Under a microplate carrier, a thin spring blade pushes the plate into its corner with up to 2.5 N, acting 18 mm to the side of the blade's foot. This part spreads the clamping force over that foot, which is 0.38 mm thick and lies in a seat 6.4 mm wide. The seat has two M2 threads, 6 mm apart and 3.7 mm deep. Along their line, the foot starts to bend away 3.9 mm before the first thread, and the seat ends 4 mm beyond the second. Housing parts pass 6 mm below the seat's face. Each robot has two such springs, so 800 pads are needed a year; spills and 70% alcohol can reach them.

Two small screw heads alone would press on a 0.38 mm sheet only close to its holes. A stiff pad holds the whole foot flat, so the blade flexes where it should. It is laser-cut from 1.52 mm stainless sheet, which withstands spills and alcohol, and tumbled. At four times the foot's thickness it is about 4³ = 64 times as stiff for the same width, allowing for similar steel.

The outline is a slot shape, 12 x 6 mm, concentric with the screws. It fits the seat with 0.2 mm each side. One end stops 0.9 mm before the foot's bend and the other 1 mm before the seat's end.

Two 2.4 mm holes take M2 screws. Pad, foot and a 2 mm screw head add up to 3.9 mm, which leaves 2.1 mm above the housing. A 5 mm screw still has 3.1 mm in the thread.

The model, in OpenSCAD:

```openscad
// Spring pad, drawn as fitted, with the screws entering from below.
// z = 0 is the carrier's underside; the seat's face is LEAF_SINK above it.
// The threads are at x = 2 and 8, y = -18; the foot's bend is on the side of the first.

$fn = 96;

LEAF_T = 0.38;
LEAF_PAD = 1.52;
LEAF_SINK = 1;
LEAF_ARM = 15;
LEAF_FOOT = 6;
CLEAR = 2.4;
eps = 0.01;

LEAF_HOLES = [for (x = [2, 8]) [x, -LEAF_ARM - LEAF_FOOT / 2]];

// The rounded foot of a plate spring, and the pad that clamps it.
module foot_face() {
    hull()
        for (hole = LEAF_HOLES)
            translate(hole) circle(d = LEAF_FOOT);
}

module drilled(places, d, depth) {
    for (place = places)
        translate([place[0], place[1], -eps])
            cylinder(d = d, h = depth + 2 * eps);
}

module pad() {
    translate([0, 0, LEAF_SINK - LEAF_T - LEAF_PAD])
        difference() {
            linear_extrude(height = LEAF_PAD) foot_face();
            drilled(LEAF_HOLES, CLEAR, LEAF_PAD);
        }
}

pad();
```
